Datum: robot upright, mm; places are (x, z), y is forward.

- Carries all drives of a dancing toy; greased, indoors.
- Motors behind, faces at y −2.6: (±22.5, 86.4), flats upright; (−0.7, 70.6), flats level. Boss 6.1, flats 15.1 apart.
- Fixed 2 mm gear pins from y 1.2: (±18.1, 79.5), (±27.7, 84.4), (±28.8, 95.1), (9.1, 102.7), (9.9, 92.0), (7.3, 81.5).
- Crank shaft, 3.7 at its rear end, 3.8 to 3.9 within this part: (0, 97), passes through.
- Hip pins, 3 mm: (±32, 63), heads at y −1.6. Gear sectors reach in from them.
- Leg barrels, radii 9.6 to 12, swing ±26° round these pins and are open up and inward at 50°. This part stops them: 183 N on one edge.
- Neck post, 7.2, upright at x 0, y −3.5, z 105 to 113.3; a bridge behind forms half its bearing. The bridge sits at y −3.5, with screws at (±9.7, 109) and pegs at (±13.8, 109).
- Gear cover meets it at y 18.6; chest cover at (±22.5, 121), y 3.4.
- Gear cover's screws: (±21.5, 105.5), (±8.5, 68.5), seats at y 10.
- Motor cover holds the motors from behind; screws (±21, 100.5), (±16, 72), seats at y −14.
- 100,000 yearly.

Gear centres, motors and hips must keep their places to each other, so one moulding holds them all. PA6 is tough enough for the leg stops and for pressed pins, and runs well with grease.

A 1.8 mm plate carries a tub wall that reaches the cover at y 18.6. The wall is left out beside the hips, where the sectors come in.

Each gear pin is pressed into a 1.96 mm hole, 3 mm long at most. Beyond that the longer bosses are drafted, and grip less and less for another 1.6 mm, where the hole reaches 2 mm. The motors' bosses fit in rings, and cheeks on their flats stop them turning.

The hip pins sit in 10 mm eyes on flared necks. Ribs behind the necks deepen their edges and meet the barrel's 2.4 mm wall over 2.8 mm, so 183 N makes a pressure of 183 / (2.8 × 2.4) = 27 MPa. The edges lie along a radius and meet the barrel squarely.

Alone, the ribs would be too weak in bending. Each is 1.6 mm thick where the barrel meets it, and 183 N at half its height bends it with 183 × 1.4 = 256 N mm. Spread over some 8 mm of its root, that would make 256 / (8 × 1.6² / 6) = 75 MPa, while moist PA6 yields at about 45 MPa. So a web 2.4 mm thick and as deep as the ribs joins the two ribs of each neck, at radii 9.6 to 12 from the hip pin, and backs them where the barrel pushes. The push runs along the web, which is rooted in the neck over more than 9 mm, so the same moment bends it with only 256 / (2.4 × 9² / 6) = 8 MPa.

A block behind the plate forms the front half of the neck's bearing, 7.4 mm in bore.

The part in CadQuery (millimetres):

```python
"""Gear frame."""

import math
import cadquery as cq

DRAFT = 0.7
SHUT_OFF = 3.5  # the lean of edges along which steel shuts on steel
END_PLAY = 0.15
LEAD = 0.3  # lead-in at the mouth of a close fit
SCREW_L = 8
PILOT = 1.7
CLEAR = 2.5
BOSS_D = 4.6
HIP_X = 32
HIP_Z = 63
NECK_Y = -3.5
CHEST_SCREWS = [(s * 22.5, 121) for s in (1, -1)]
CHEST_SEAT_Y = 3.4
FRAME_Y0 = 0.4
FRAME_Y1 = 2.2
COVER_Y0 = 18.6
CASE = [(18, 61.5), (26, 70), (39.5, 78), (39.5, 101), (34, 107), (22, 113.3)]  # right half, seen from behind
CASE_SCREWS = [(s * x, z) for x, z in ((21.5, 105.5), (8.5, 68.5)) for s in (1, -1)]
CASE_SEAT_Y = 10
MOTOR_SCREWS = [(s * x, z) for x, z in ((21, 100.5), (16, 72)) for s in (1, -1)]
MOTOR_Y = -2.6
MOTOR_FLATS = 15.1
MOTOR_BOSS = 6.1
MOTOR_SEAT_Y, MOTOR_POST_Y = -8, -14
MODULE = 0.5
PINION = 10
WHEEL = 33
HIP_MODULE = 0.8
SECTOR = 44
LEVEL_STEP = 3
LEVEL_Y = 4.2
PIN_D = 2
PIN_Y = 1.2
PIN_BOSS = 3.85
HIP_PIN_D = 3
HIP_PIN_Y = -1.6
LUG_R = 5
STOP_ANGLE, STOP_RIB, STOP_Y, STOP_WALL = 30.5, 1.5, -2.4, 2.4  # the ribbed necks of the frame stop the legs, whose rear barrels have a thicker wall
HIP_TRAIN = (130, 27, 84, 234)  # from each shaft to the next, hip to motor, degrees from +x
CRANK_Z, BODY_TRAIN = 97, (32, 274, 256, 234)  # crank to motor
BELT_Y = 4.8
BELT_SPAN = 13.5
PULLEY_W = 3.2
BRIDGE_SCREWS, BRIDGE_PEGS = ([(s * x, 109) for s in (1, -1)] for x in (9.7, 13.8))
BRIDGE_PEG_D, BRIDGE_PEG_L = 2, 2
JOURNAL_D = 7.2
JOURNAL_Z = (105, 113.3)
CRANK_Y = (-9, -7, -5.2)
BARREL_R = 12
SLOPE = math.tan(math.radians(DRAFT))


def sin(angle):
    return math.sin(math.radians(angle))


def cos(angle):
    return math.cos(math.radians(angle))


def tan(angle):
    return math.tan(math.radians(angle))


def toward(place, angle, span):
    """The place a span away, in the plane of the gears."""
    return place[0] + span * cos(angle), place[1] + span * sin(angle)


def shafts(first, angles, spans):
    spots = [first]
    for angle, span in zip(angles, spans):
        spots.append(toward(spots[-1], angle, span))
    return spots


def flipped(place, side):
    return place[0] * side, place[1]


# places are (x, z)
HIP = (HIP_X, HIP_Z)
HIPS = [HIP, flipped(HIP, -1)]
CENTRES = MODULE * (PINION + WHEEL) / 2
HIP_SHAFTS = shafts(HIP, HIP_TRAIN, (HIP_MODULE * (PINION + SECTOR) / 2, CENTRES, CENTRES, CENTRES))
BODY_SHAFTS = shafts((0, CRANK_Z), BODY_TRAIN, (CENTRES, CENTRES, CENTRES, BELT_SPAN))
LEVEL = [LEVEL_Y + k * LEVEL_STEP for k in range(4)]
MOTORS = [HIP_SHAFTS[4], flipped(HIP_SHAFTS[4], -1), BODY_SHAFTS[4]]
GEAR_PINS = [(flipped(HIP_SHAFTS[k], s), 3 - k) for s in (1, -1) for k in (1, 2, 3)] + [(BODY_SHAFTS[k], 3 - k) for k in (1, 2, 3)]  # place, level of its wheel


def across(y):
    """The plane at y, drawn on in x and z. Its normal is -y."""
    return cq.Workplane("XZ", origin=(0, y, 0))


def cones(places, y0, y1, d0, d1):
    way = cq.Vector(0, y1 - y0, 0)
    return cq.Workplane().newObject([cq.Solid.makeCone(d0 / 2, d1 / 2, way.Length, cq.Vector(x, y0, z), way) for x, z in places])


def posts(places, tip, root, d=BOSS_D):
    """Round posts, d across at the tip and drafted toward the root."""
    return cones(places, tip, root, d, d + 2 * SLOPE * abs(root - tip))


def bores(places, mouth, floor, d):
    """Cored holes, d across at the floor and drafted toward the mouth."""
    return posts(places, floor, mouth, d)


def cored_pilots(places, mouth, floor, d=PILOT):
    """The screws' drafted holes in long posts."""
    return bores(places, mouth - 0.5, floor, d - 2 * SLOPE * (floor - mouth - SCREW_L / 2))


def lead_ins(places, mouth, way, d):
    """The chamfers of holes; way points into them."""
    return cones(places, mouth - way * 0.05, mouth + way * (LEAD + 0.1), d + 2 * LEAD + 0.1, d - 0.2)


def drillings(places, y0, y1, d):
    return across(y0).pushPoints(places).circle(d / 2).extrude(y0 - y1)


def inset(points, by):
    """A polygon with every side moved inward."""
    turn = math.copysign(1, sum(a[0] * b[1] - a[1] * b[0] for a, b in zip(points, points[1:] + points[:1])))
    out = []
    for a, b, c in zip(points[-1:] + points[:-1], points, points[1:] + points[:1]):
        p, q = (cq.Vector(s[1] - t[1], t[0] - s[0]).normalized() * turn for s, t in ((a, b), (b, c)))
        move = (p + q) * (by / (1 + p.dot(q)))
        out.append((b[0] + move.x, b[1] + move.y))
    return out


def raised(y0, y1, points, slope=SLOPE):
    """A polygon raised from y0 to y1, with draft."""
    foot = across(y0).polyline(points).close()
    if not slope:
        return foot.extrude(y0 - y1)
    return foot.workplane(offset=y0 - y1).polyline(inset(points, slope * abs(y1 - y0))).close().loft(ruled=True)


def oblong(u0, u1, v0, v1):
    return [(u0, v0), (u1, v0), (u1, v1), (u0, v1)]


def both_sides(half):
    return half + [(-u, v) for u, v in half[::-1] if u]


CRANK_SHAFT = 3.7
MOTOR_FLAT_WAYS = [(1, 0), (1, 0), (0, 1)]
FRAME_PLATE = both_sides(CASE)


def neck_edge(angle):
    """One side of a lug's neck, along and across it. It flares along a radius, so that the edge of the leg's window meets it squarely."""
    waist = BARREL_R - STOP_WALL - 0.3
    return [(0, waist * sin(angle) - 0.1), (waist * cos(angle), waist * sin(angle)), (15 * cos(angle), 15 * sin(angle))]


def on_necks(corners):
    way = HIP_TRAIN[0]
    right = [toward(toward(HIP, way, u), way + 90, v) for u, v in corners]
    return [[flipped(p, s) for p in right] for s in (1, -1)]


def hip_lugs(y0, y1, angle):
    """The eyes that reach into the hip barrels. The necks of the frame's pair stop the legs."""
    edge = neck_edge(angle)
    necks = on_necks(edge + [(u, -v) for u, v in edge[::-1]])
    return [raised(y0, y1, neck, 0) for neck in necks] + [drillings(HIPS, y0, y1, 2 * LUG_R)]


def stop_ribs():
    """Along both edges of each neck, where the leg meets it. They lean as the edges of its window do."""
    edge = neck_edge(STOP_ANGLE)
    rib = edge + [(u + STOP_RIB * lean, v - STOP_RIB) for (u, v), lean in zip(edge[::-1], (0.6, 0.3, 0))]
    return [raised(FRAME_Y0, STOP_Y, corners, tan(SHUT_OFF)) for s in (1, -1) for corners in on_necks([(u, s * v) for u, v in rib])]


def stop_webs():
    """An arc between the two ribs of each neck, in line with the barrel's wall. It backs the rib that the leg pushes on."""
    end, inner = STOP_ANGLE - 4, BARREL_R - STOP_WALL  # the arc ends inside the ribs
    arc = [(cos(end * k / 2), sin(end * k / 2)) for k in range(-2, 3)]
    web = [(BARREL_R * u, BARREL_R * v) for u, v in arc] + [(inner * u, inner * v) for u, v in arc[::-1]]
    return [raised(FRAME_Y0, STOP_Y, corners) for corners in on_necks(web)]


def pin_boss_end(place, deck):
    """Where the boss of a gear's pin ends, just short of the gear."""
    y0 = BELT_Y - PULLEY_W / 2 if place == BODY_SHAFTS[3] else LEVEL[deck]
    return y0 - END_PLAY


(z0, z1), crank, depth = JOURNAL_Z, BODY_SHAFTS[0], COVER_Y0 - FRAME_Y0

frame = raised(FRAME_Y0, COVER_Y0, FRAME_PLATE)
for x, z in CHEST_SCREWS:
    tab = [(x + u, z + v) for u, v in both_sides([(5, -12), (3.2, 1.6), (1.6, 3.2)])]
    frame = frame.union(raised(FRAME_Y0, CHEST_SEAT_Y, tab, 0))
frame = frame.cut(raised(FRAME_Y1, FRAME_Y1 + depth, inset(FRAME_PLATE, 1.5), -SLOPE))
for s in (1, -1):
    frame = frame.cut(raised(FRAME_Y1, FRAME_Y1 + depth, oblong(s * 12.6, s * 50, 50, 81.5), -SLOPE))
frame = frame.cut(drillings(HIPS, -1, 3, 2 * BARREL_R + 1.2))

for part in hip_lugs(FRAME_Y0, FRAME_Y1, STOP_ANGLE) + stop_ribs() + stop_webs():
    frame = frame.union(part)
frame = frame.union(posts(HIPS, HIP_PIN_Y, FRAME_Y0, 7))
for place, deck in GEAR_PINS:
    frame = frame.union(posts([place], pin_boss_end(place, deck), FRAME_Y1, PIN_BOSS))

pegs = across(NECK_Y).pushPoints(BRIDGE_PEGS).circle(BRIDGE_PEG_D / 2).extrude(BRIDGE_PEG_L).faces("<Y").chamfer(LEAD)
frame = (
    frame.union(posts(CASE_SCREWS, CASE_SEAT_Y, FRAME_Y1))
    .union(posts(MOTOR_SCREWS, MOTOR_POST_Y, FRAME_Y0))
    .union(posts(BRIDGE_SCREWS, NECK_Y, FRAME_Y0))
    .union(posts(BRIDGE_PEGS, NECK_Y, FRAME_Y0, 4))
    .union(pegs)
    .union(posts([crank], CRANK_Y[2] + END_PLAY, FRAME_Y0, 6.6))
    .union(posts([toward(crank, BODY_TRAIN[0], -4.6)], LEVEL[3] - END_PLAY, FRAME_Y1, 2.6))  # the crank gear rests on it
    .union(raised(NECK_Y, FRAME_Y0, oblong(-5.8, 5.8, z0, z1 - 0.1), -SLOPE))
    .union(posts(MOTORS, MOTOR_Y, FRAME_Y0, 10))
)
for (x, z), (i, k) in zip(MOTORS, MOTOR_FLAT_WAYS):
    for s in (1, -1):  # cheeks for the flats of the can
        cheek = [(s * (MOTOR_FLATS / 2 + u), v) for u, v in oblong(0.05, 1.45, -4.5, 4.5)]
        corners = [(x + i * u + k * v, z + k * u + i * v) for u, v in cheek]
        frame = frame.union(raised(FRAME_Y0, MOTOR_SEAT_Y, corners, 0.01))

frame = frame.cut(bores(MOTORS, FRAME_Y1, MOTOR_Y, MOTOR_BOSS + 0.04)).cut(lead_ins(MOTORS, MOTOR_Y, 1, MOTOR_BOSS + 0.04))
for place, deck in GEAR_PINS:
    frame = frame.cut(drillings([place], PIN_Y, LEVEL[0], PIN_D - 0.04))
    frame = frame.cut(lead_ins([place], pin_boss_end(place, deck), -1, PIN_D))
frame = (
    frame.cut(bores([place for place, deck in GEAR_PINS if deck], COVER_Y0, LEVEL[0], PIN_D - 0.04))
    .cut(drillings(HIPS, -3, 3, HIP_PIN_D - 0.04))
    .cut(lead_ins(HIPS, HIP_PIN_Y, 1, HIP_PIN_D))
    .cut(drillings(CHEST_SCREWS, FRAME_Y0, CHEST_SEAT_Y, CLEAR))
    .cut(posts(CASE_SCREWS, FRAME_Y1 - 0.5, CASE_SEAT_Y, PILOT - 0.1))
    .cut(cored_pilots(MOTOR_SCREWS, MOTOR_POST_Y, FRAME_Y0))
    .cut(cored_pilots(BRIDGE_SCREWS, NECK_Y, FRAME_Y1))
    .cut(bores([crank], FRAME_Y1, CRANK_Y[2], CRANK_SHAFT + 0.24))
    .cut(cq.Workplane("XY", origin=(0, NECK_Y, z0 - 1)).circle((JOURNAL_D + 0.2) / 2).extrude(z1 - z0 + 2))
)

result = frame
```
